We need a support that holds the robot's deck above its floor plate, four to a robot, 240 a year. The plates' facing sides lie 211 mm apart. On the support's axis each plate has a 9 mm hole for an M8 screw, whose end stands 14.2 mm into the gap.

The supports stand in pairs, 145 mm apart fore and aft. The ankle drive can put 800 N m into the deck on one side. If that side's pair took all of it, each support would see 800 / 0.145 = 5.5 kN, as a push or a pull. Electrical units stand close by, so stay within 40 mm diameter. It is dry inside the base.

The load is a straight push or pull between two parallel plates, so a plain round bar does it. I take 25 mm bright bar in 6061-T6. It needs no turning on its outside, only facing to 211 mm, a 0.5 mm chamfer and a thread in each end.

At 5.5 kN the section round the thread sees about 12.5 MPa, so strength doesn't set the diameter. The 25 mm give a broad face that stands square on the plate, and 8.5 mm of wall round the M8.

The threads are 20 mm deep, and the screws use 14.2 of that. The core drill runs three pitches further, so that the tap has room. The screw itself sees 5,500 / 36.6 = 150 MPa. Both ends are alike, so the post can't be fitted the wrong way up.

The model, in build123d:

```python
"""Post."""

import math
from build123d import *

PITCH = {2: 0.4, 2.5: 0.45, 3: 0.5, 4: 0.7, 5: 0.8, 6: 1, 8: 1.25, 12: 1.75, 16: 1.5}
LEAD = 0.5  # lead-in chamfer
BASE_TOP = 278
BASE_WALL = 3
FLOOR_Z = 46
FLOOR = 6
FLOOR_TOP = FLOOR_Z + FLOOR
DECK = 12
DECK_TOP = BASE_TOP - BASE_WALL
DECK_Z = DECK_TOP - DECK
POST = 25
POST_THREAD = 20


def rod(d, z0, z1, mode=Mode.ADD):
    with Locations((0, 0, (z0 + z1) / 2)):
        Cylinder(d / 2, abs(z1 - z0), mode=mode)


def hole(d, z0, z1):
    rod(d, z0, z1, Mode.SUBTRACT)


def tapped(m, z0, z1):
    """A blind thread from z0 to z1, drilled three pitches deeper."""
    hole(m, z0, z1)
    hole(m - PITCH[m], z1, z1 + math.copysign(3 * PITCH[m], z1 - z0))


def broken(profile):
    """The corners (radius, z) of a profile of (diameter, z); a third number chamfers that corner."""
    corners, out = [Vector(p[0] / 2, p[1]) for p in profile], []
    for k, (p, here) in enumerate(zip(profile, corners)):
        beside = (corners[k - 1], corners[(k + 1) % len(corners)])
        out += [here + (other - here).normalized() * p[2] for other in beside] if len(p) > 2 else [here]
    return [(v.X, v.Y) for v in out]


def half_section(profile):
    return Face(Wire.make_polygon([(r, 0, z) for r, z in broken(profile)]))


def turned(profile, mode=Mode.ADD):
    add(Solid.revolve(half_section(profile), 360, Axis.Z), mode=mode)


def post_profile(d, long):
    return [(0, 0), (d, 0, LEAD), (d, long, LEAD), (0, long)]


with BuildPart() as post:
    turned(post_profile(POST, DECK_Z - FLOOR_TOP))
    tapped(8, 0, POST_THREAD)
    tapped(8, DECK_Z - FLOOR_TOP, DECK_Z - FLOOR_TOP - POST_THREAD)

result = post.part
```
